A servo motor's stator is made in two parts: a star of twelve wound teeth, and a stacked outer ring that closes the magnetic path behind them. Design one sheet of that ring. All sizes are from the motor axis, all angles from the middle of one tooth.

- Teeth: twelve, 4.2 mm wide, ends at radius 25.96 mm with 0.3 mm corners. The ring is pressed over them along the axis, after winding, and must leave no gap.
- Coils fill the slots. Each coil's back is flat from its tooth to the middle of the slot: at radius 25.25 mm at both ends, 25.16 mm between.
- Aluminium frame: bore 56 H6. It must grip the ring at up to 100 C.
- Keyway in the frame: 2.2 mm wide, to radius 28.9 mm, at 58 degrees.
- Four M3 screws pass on a 59 mm circle, at 32 degrees and every 90.
- Flux alternates at up to 300 Hz; each side of the ring carries half a tooth's flux.
- About 3 million sheets a year.

At 300 Hz eddy currents set the thickness, so I use 0.35 mm silicon steel, M270-35A, coated to insulate sheet from sheet. Three million a year pay for a carbide die that cuts rim and notches together and keeps them concentric.

The rim is 56.09 mm, 0.09 over the bore. The frame outgrows the steel by about 0.05 mm at 100 C, so it still grips. Behind the slots the ring is at least 2.7 mm deep, where half a 4.2 mm tooth needs 2.1.

Each tooth end has a notch of its own width. The notch's floor lies at radius 25.95 mm, a 0.01 mm press, which closes the joint. Its corners are 0.25 mm.

The M3 screws reach in to radius 28.0 mm and would touch the rim at 28.045, so four scallops 0.4 mm deep clear them. They leave 1.7 mm behind the nearest teeth. A key 2 mm wide, to radius 28.7 mm, sets the angle.

The part in CadQuery (millimetres):

```python
"""Yoke lamination."""

import math
import cadquery as cq

TIE_PCD = 59
TIE_ANGLE = 32
SEAT_D = 56
SLOTS = 12
LAMINATION_T = 0.35
CORE_D = SEAT_D + 0.09
FRAME_CHANNEL = 3.5
KEY_ANGLE = 58
KEY_W = 2
KEY_H = 0.7
TOOTH_W = 4.2
YOKE_R = 25.3
TOOTH_END = 25.95
TOOTH_CORNER = 0.3
HALF_PITCH = 180 / SLOTS


def turned(u, v, degrees):
    """The point (u, v), turned about the origin."""
    c, s = math.cos(math.radians(degrees)), math.sin(math.radians(degrees))
    return u * c - v * s, u * s + v * c


def circle_of(pcd, count, first=0):
    return [turned(pcd / 2, 0, first + k * 360 / count) for k in range(count)]


TIE_HOLES = circle_of(TIE_PCD, 4, TIE_ANGLE)


def in_slot(r):
    """A point at r along the middle of a slot, in the frame of the tooth beside it."""
    return turned(r, 0, HALF_PITCH)


def on_flank(r):
    return math.sqrt(r * r - (TOOTH_W / 2) ** 2), TOOTH_W / 2


def mirrored(points):
    return [(u, -v) for u, v in reversed(points)]


def round_the_stator(corners):
    return [turned(u, v, k * 360 / SLOTS) for k in range(SLOTS) for u, v in corners]


def mid_slot(edge):
    """Whether an upright edge stands in the middle of a slot."""
    center = edge.Center()
    angle = math.degrees(math.atan2(center.y, center.x)) % (2 * HALF_PITCH)
    return abs(angle - HALF_PITCH) < 0.1


def yoke_window():
    """The backs of the slots, and a notch for each tooth's end."""
    side = [(TOOTH_END, TOOTH_W / 2), on_flank(YOKE_R)]
    return (
        cq.Workplane("XY")
        .polyline(round_the_stator([*mirrored(side), *side, in_slot(YOKE_R)]))
        .close()
        .extrude(LAMINATION_T)
        .edges("|Z")
        .filter(lambda edge: not mid_slot(edge))
        .fillet(TOOTH_CORNER - 0.05)
        .edges("|Z")
        .filter(mid_slot)
        .fillet(2)
    )


def yoke_blank():
    key = (
        cq.Workplane("XY")
        .box(2 * KEY_H, KEY_W, LAMINATION_T, centered=(True, True, False))
        .edges("|Z")
        .fillet(0.3)
        .translate((SEAT_D / 2, 0, 0))
        .rotate((0, 0, 0), (0, 0, 1), KEY_ANGLE)
    )
    ties = (
        cq.Workplane("XY")
        .pushPoints(TIE_HOLES)
        .circle(FRAME_CHANNEL / 2 + 0.1)
        .extrude(LAMINATION_T)
    )
    return cq.Workplane("XY").circle(CORE_D / 2).extrude(LAMINATION_T).union(key).cut(ties)


result = yoke_blank().cut(yoke_window())
```
